Base of a lidded, single-use tissue culture dish; 2,000,000 a year, cheap. Heights are from the bench, radii from the axis.

- Centre well: flat, clear growing surface of 2.2 cm² or more, at most 1.5 mm up, its underside off the bench.
- Carries 26 to 28 mm grids level with the medium; at most 1.5 ml reaches them. No spill at 10° of tilt.
- At least 7 ml of water round the well; overfill stays inside.
- Holder: 54 to 65 mm across the rim.
- Lid: three lugs land at height 13.6, radius 26.0 to 27.9, at any rotation. Its ribs stand at radius 27.7 at height 13.1 and need about 0.3 mm of play. Its skirt ends at height 5.7.
- Stands on a flat, wet lid 56.7 mm across, up to 3 mm off centre, without sticking.
- Loads: 1.7 N from the stack; 10 N from 4 mm high gripper pads below the skirt.
- Gamma sterilised; straight-opening tools.

The dish must be clear, cheap and fit for gamma, so it is injection moulded in medical polystyrene.

A solid ring round the well would cool slowly and sink. I fold the 0.9 mm floor up instead, leaving a groove open from below. The fold gives a cup 4.3 mm deep that holds 1.25 ml, a flat ledge from 21.9 to 28.5 mm across for the grid, and a lip 4.8 mm above it. At 10° the spread over the ledge keeps the liquid below the lip. The moat holds 11.4 ml when level. The tilt sets the height of the lip: with 7 ml in the moat, the water at 10° reaches 9.9 mm there. It would stand 1.7 mm above a lip at 8.2 mm and run into the well, so the top of the lip is at 10.4 mm, which leaves 0.5 mm. The draft on its moat side is 3°, as 7° would make its root 1.6 mm thick.

The growing surface lies at 1.3 mm, with 0.4 mm of air beneath the window. A 48 mm foot ring carries the dish, and three notches through it let air in over a wet lid.

The rim bead is 54.9 mm across, which suits the holder and leaves the ribs 0.3 mm. Its lower edge is the parting line, so the rim above can be rounded. Below the skirt, 3 mm of straight wall takes the pads.

The model, in build123d:

```python
"""Dish."""

from math import radians, tan
from build123d import *

DISH_D = 54.9
DISH_H = 13.6
WALL = 0.9  # window, floor and side
SIDE_DRAFT = 2
BEAD_W = 1.2
BEAD_H = 1.5
HEEL_ROUND = 2
MOAT_FILLET = 1.5
LEAD_IN = 0.5  # the round outside the rim
EDGE_ROUND = 0.2
ROOT_FILLET = 0.3
WINDOW_Z = 0.4  # clear of the bench
CUP_TOP_D = 19.2
CUP_FLOOR_D = 19.0
CUP_DEPTH = 4.3
CUP_FILLET = 0.6
LEDGE_ROUND = 1.4
LEDGE_FILLET = 0.6  # keeps the lip's root under 1.5 thick
LIP_D = 31.4
LIP_W = 0.7
LIP_Z = 10.4  # keeps 7 ml in the moat at 10 degrees of tilt
MOAT_DRAFT = 3  # more would thicken the lip's root
FOOT_D = 48
FOOT_H = 0.8
FOOT_W = 0.9
FOOT_DRAFT = 15
NOTCHES = 3
NOTCH_W = 3
DISH_R = DISH_D / 2
FLOOR_Z = WINDOW_Z + WALL
MOAT_Z = FOOT_H + WALL
LEDGE_Z = FLOOR_Z + CUP_DEPTH
BEAD_Z = DISH_H - BEAD_H


def run(height, draft):
    """How far a drafted face moves sideways over its height."""
    return height * tan(radians(draft))


def half_section(corners):
    """The face through corners (r, z, corner radius)."""
    with BuildSketch() as section:
        Polygon(*[(r, z) for r, z, _ in corners], align=None)
        for r, z, radius in corners:
            if radius:
                fillet(section.vertices().sort_by_distance((r, z, 0))[0], radius)
    return section.sketch


bore_r = DISH_R - BEAD_W
side_r = bore_r + WALL
bead_step = BEAD_W - WALL
lip_r = LIP_D / 2
groove_r, groove_z = lip_r - WALL, LEDGE_Z - WALL
foot_r, flank = FOOT_D / 2, run(FOOT_H, FOOT_DRAFT)
underside = [  # the ring round the cup is cored from below
    (0, WINDOW_Z, 0),
    (CUP_FLOOR_D / 2 + WALL, WINDOW_Z, CUP_FILLET + WALL),
    (CUP_TOP_D / 2 + WALL, groove_z, LEDGE_ROUND - WALL),
    (groove_r + run(LIP_Z - groove_z, MOAT_DRAFT), groove_z, ROOT_FILLET),
    (groove_r + run(LIP_Z - FOOT_H, MOAT_DRAFT), FOOT_H, MOAT_FILLET + WALL)]
foot = [
    (foot_r + flank - FOOT_W, FOOT_H, EDGE_ROUND),
    (foot_r + 2 * flank - FOOT_W, 0, EDGE_ROUND),
    (foot_r, 0, EDGE_ROUND),
    (foot_r + flank, FOOT_H, EDGE_ROUND)]
side = [
    (side_r - run(DISH_H - FOOT_H, SIDE_DRAFT), FOOT_H, HEEL_ROUND),
    (side_r - run(BEAD_H + bead_step, SIDE_DRAFT), BEAD_Z - bead_step, ROOT_FILLET),
    (DISH_R, BEAD_Z, 0),  # parting line
    (DISH_R - run(BEAD_H, SIDE_DRAFT), DISH_H, LEAD_IN),
    (bore_r, DISH_H, EDGE_ROUND)]
moat = [
    (bore_r - run(DISH_H - MOAT_Z, SIDE_DRAFT), MOAT_Z, HEEL_ROUND - WALL),
    (lip_r + run(LIP_Z - MOAT_Z, MOAT_DRAFT), MOAT_Z, MOAT_FILLET)]
well = [
    (lip_r, LIP_Z, EDGE_ROUND),
    (lip_r - LIP_W, LIP_Z, EDGE_ROUND),
    (lip_r - LIP_W - run(LIP_Z - LEDGE_Z, SIDE_DRAFT), LEDGE_Z, LEDGE_FILLET),
    (CUP_TOP_D / 2, LEDGE_Z, LEDGE_ROUND),
    (CUP_FLOOR_D / 2, FLOOR_Z, CUP_FILLET),
    (0, FLOOR_Z, 0)]
with BuildPart() as dish:
    with BuildSketch(Plane.XZ):
        add(half_section(underside + foot + side + moat + well))
    revolve(axis=Axis.Z)
    with BuildSketch(Plane.XY.offset(FOOT_H)):  # notches in the foot ring
        with PolarLocations(foot_r, NOTCHES):
            Rectangle(NOTCH_W, NOTCH_W)
    extrude(amount=-FOOT_H, taper=-FOOT_DRAFT, mode=Mode.SUBTRACT)

result = dish.part
```
